At the lower end of each lift arm the bucket's coupler turns on a steel pin. We need the bearing for that pin in the arm, and it should also close the arm's hollow end against soil.

Measure outward from the coupler's side face. The arm's two side plates fill 0.3 to 1.2 mm and 5.8 to 6.7 mm. Both end in a 4.5 mm radius round the pin and can be cut out to 7.2 mm. The strips that close the arm's edges stop shortly before this round end.

The pin is 2.95 mm thick and fixed to the coupler. Its head, 4.2 mm across, fills 6.0 to 7.6 mm and should not stand out, nor be clamped.

Load up to 90 N, swinging 126°, in sand. 600 a year.

The piece is round throughout, so I turn it from S235 bar, which welds well to the arm's plates.

Its middle is a drum of 9 mm diameter and 4.6 mm length. It fills the space between the plates and matches their 4.5 mm end radius, so the arm's toe is closed. Its shoulders also hold the plates apart for welding. At both ends a 7 mm spigot enters the plates' holes.

The inner end stops 0.25 mm from the coupler, so the two don't rub. The outer one stands 0.9 mm out of the arm, which gives depth for the pin's head: a 4.5 mm counterbore, 1.85 mm deep, hides it flush and leaves 0.25 mm under it, so the pin never clamps the arm.

That leaves 5.5 mm of 3 mm bore. 90 N over 3 x 5.5 mm is 5.5 MPa, modest for slow swinging.

The part in CadQuery (millimetres):

```python
"""Tip bush. Its drum stands between the side plates and closes the toe.
z runs outward from the bush's inner end, which lies 0.25 outside the coupler's side face.
FOOT_Y (the arm's outer faces) and RIB_Y count from the loader's middle; the coupler's side face lies at 31.3 there."""

import cadquery as cq

THIN = 0.91
PLATE = 1.9
PLAY = 0.25  # between the bush and the coupler, and under the pin's head
PIN = 3
PIN_HEAD_H = 1.6
HEAD_SEAT = 4.5
BUSH = 7
FOOT_Y = (31.6, 38)
TIP_END_R = 4.5
TOE_BOSS_H = 0.9
RIB_Y = (21.9, 29.4)

TIP_BUSH_Y = (RIB_Y[1] + PLATE + PLAY, FOOT_Y[1] + TOE_BOSS_H)
TOE_DRUM = (FOOT_Y[0] + THIN - TIP_BUSH_Y[0], FOOT_Y[1] - THIN - TIP_BUSH_Y[0])

length, (low, high) = TIP_BUSH_Y[1] - TIP_BUSH_Y[0], TOE_DRUM
drum = cq.Workplane("XY", origin=(0, 0, low)).circle(TIP_END_R).extrude(high - low)
tip = (
    cq.Workplane("XY")
    .circle(BUSH / 2)
    .extrude(length)
    .faces("<Z or >Z")
    .edges()
    .chamfer(0.2)
    .union(drum)
    .faces(">Z")
    .workplane(origin=(0, 0, length))
    .cboreHole(PIN, HEAD_SEAT, PIN_HEAD_H + PLAY)
)

result = tip
```
